The front power button of a server sits in the corner of a panel and works a small switch behind it. We need 20,000 a year, in a flame-retardant grade.

Datum: the middle of the button's face, which is flush with the panel; x to the right, y up. The panel is 1.5 mm thick. It borders the button at x = 4.55 and y = −5.9. A light bar borders it at x = −4.6, and the ear's rim at y = 6.2.

The switch's stem is 3.5 mm in diameter, on the button's axis, and ends 1.5 mm behind the face. The switch's body starts 7.5 mm behind the face. The stem moves 0.25 mm at 1.6 N and returns by itself. The button must hold on the stem without glue, and must not come out of the panel if it is pulled.

Stem and opening set the layout: a cap with a hub behind it. I mould it in PC-ABS V0, parted under the cap.

The cap is 8.6 x 11.4 mm, which leaves 0.2 to 0.5 mm to its neighbours. It is 1.8 mm thick, 0.3 mm more than the panel.

The hub is 5.6 mm across, with a 3.7 mm bore that starts 1.5 mm behind the face, where the stem ends. Three ribs in the bore reach in to a radius of 1.7 mm, against the stem's 1.75 mm. They crush by 0.05 mm each and grip, whereas a plain press bore would need a much closer tolerance. The hub ends 3.5 mm ahead of the switch's body, far more than the 0.25 mm stroke.

Two lugs reach 1 mm below the cap, behind the panel's lower edge. They overlap it by 0.8 mm, with 0.3 mm of free play, and hold the lower edge if the button is pulled. The upper edge relies on the ribs' grip.

CAD program (FreeCAD, mm):

```python
"""Power button."""

import FreeCAD as App
import Part
from FreeCAD import Vector

PANEL_T = 1.5
POWER_KEY = (8.6, 11.4)
KEY_T = PANEL_T + 0.3
BOTH = (-1, 1)

# z = 0 is the button's face, and y is up
Z = Vector(0, 0, 1)


def key_bore():
    base = Vector(0, 0, -PANEL_T - 2.5)
    bore = Part.makeCylinder(1.85, 2.5, base)
    rib = Part.makeCylinder(1, 2.5, base + Vector(2.7, 0, 0))
    ribs = [rib.rotated(Vector(), Z, a) for a in (0, 120, 240)]
    return bore.cut(ribs).rotated(Vector(), Z, 90)


size = POWER_KEY
r = 0.3

cap = Part.makeBox(size[0], size[1], KEY_T, Vector(-size[0] / 2, -size[1] / 2, -KEY_T))
upright = [e for e in cap.Edges if abs(e.tangentAt(e.FirstParameter).z) > 0.9]
cap = cap.makeFillet(r, upright)
# two lugs keep it behind the panel, and three crush ribs grip the switch's stem
lugs = [
    Part.makeBox(
        1.6, 2, 1, Vector(s * (size[0] / 2 - 0.9) - 0.8, -size[1] / 2 - 1, -KEY_T - 1)
    )
    for s in BOTH
]
stem = Part.makeCylinder(5.6 / 2, 2.2, Vector(0, 0, -KEY_T - 2.2))

result = cap.multiFuse(lugs + [stem]).cut(key_bore()).removeSplitter()
Part.show(result)
```
